Half of a turning beam in a solar toy. An identical piece, turned half round, laps over it at the pivot. Distances run outward from the pivot axis, along the centreline.

- Pivot: turns freely on a 2.00 mm shaft. Moulded holes may be 0.1 mm small and 0.1 mm out of line between the two pieces.
- Lap: two M1.6 screws, at (2.5, -5) and (-2.5, 5) mm.
- At 76 mm a motor lies across the top, 8 mm wide and 6 mm high, held by a tie of 1.8 x 0.8 mm passed through the piece on both sides of it. With its propeller it weighs about 4 g.
- At 19 mm: a 2.8 g solar panel, stuck on top.
- Propeller blades sweep 12 mm or more from the centreline.
- Other holes follow the construction range: 5 mm pitch, M1.6.
- Longest moulding: 100 mm; no side cores.
- Up to 50 °C.
- 100,000 a year.

The motor at 76 mm and the lap behind the pivot fit into 90 mm, with the pivot 7.5 mm from the end. The strip is 15 mm wide with round ends, and symmetrical, so either end can be the pivot.

I choose ABS, 1.2 mm thick. Beside the lap, a slot and two holes leave 8.9 mm of width. The motor's 0.04 N, 68.5 mm out, bends the tip down about 1.5 mm, which the toy can live with. Polypropylene would nearly double that.

The pivot bore is 2.25 mm: after 0.1 mm of shrinkage and 0.1 mm of misalignment, 0.05 mm is still free.

The tie passes through the end of a 2.5 mm slot at 72.5 mm and a 2.2 mm hole at 80 mm, close to both sides of the motor. Its section is 1.97 mm across the diagonal, so it fits the hole.

Two rows of 17 holes, 1.8 mm for M1.6, include the lap's screw holes. Five more lie in the middle.

It is injection moulded, gated halfway along one edge so that both ends fill equally.

The model, in build123d:

```python
"""Strip."""

from build123d import *

GRID = 5  # hole pitch of all kit pieces
DRAFT = 1
STRIP_L, STRIP_W, STRIP_T = 90, 15, 1.2
PIVOT_X = (STRIP_L - STRIP_W) / 2  # from the strip's middle
PIVOT_D = 2.25  # still free with both holes 0.1 small and 0.1 out of line
END_HOLE_X, END_HOLE_D = PIVOT_X + GRID, 2.2  # passes the cable tie
STRIP_HOLE_D = 1.8  # clearance for M1.6
ROW_HOLES = 17
MIDDLE_HOLES = (0, GRID / 2, 1.5 * GRID)  # each way from the strip's middle
SLOT_FROM, SLOT_TO, SLOT_W, SLOT_CORNER = 10, 35, 2.5, 0.4


def strip_blank():
    """The strip without its holes."""
    with BuildPart() as blank:
        with BuildSketch():
            SlotOverall(STRIP_L, STRIP_W)
        extrude(amount=STRIP_T, taper=DRAFT)
    return blank.part


with BuildPart() as strip:
    add(strip_blank())
    with BuildSketch():
        with GridLocations(GRID, 2 * GRID, ROW_HOLES, 2):
            Circle(STRIP_HOLE_D / 2)
        with Locations(*[(x, 0) for x in sorted({way * x for x in MIDDLE_HOLES for way in (1, -1)})]):
            Circle(STRIP_HOLE_D / 2)
        with GridLocations(2 * PIVOT_X, 0, 2, 1):
            Circle(PIVOT_D / 2)
        with GridLocations(2 * END_HOLE_X, 0, 2, 1):
            Circle(END_HOLE_D / 2)
        with GridLocations(SLOT_FROM + SLOT_TO, 0, 2, 1):
            RectangleRounded(SLOT_TO - SLOT_FROM, SLOT_W, SLOT_CORNER)
    extrude(amount=STRIP_T, mode=Mode.SUBTRACT)

result = strip.part
```
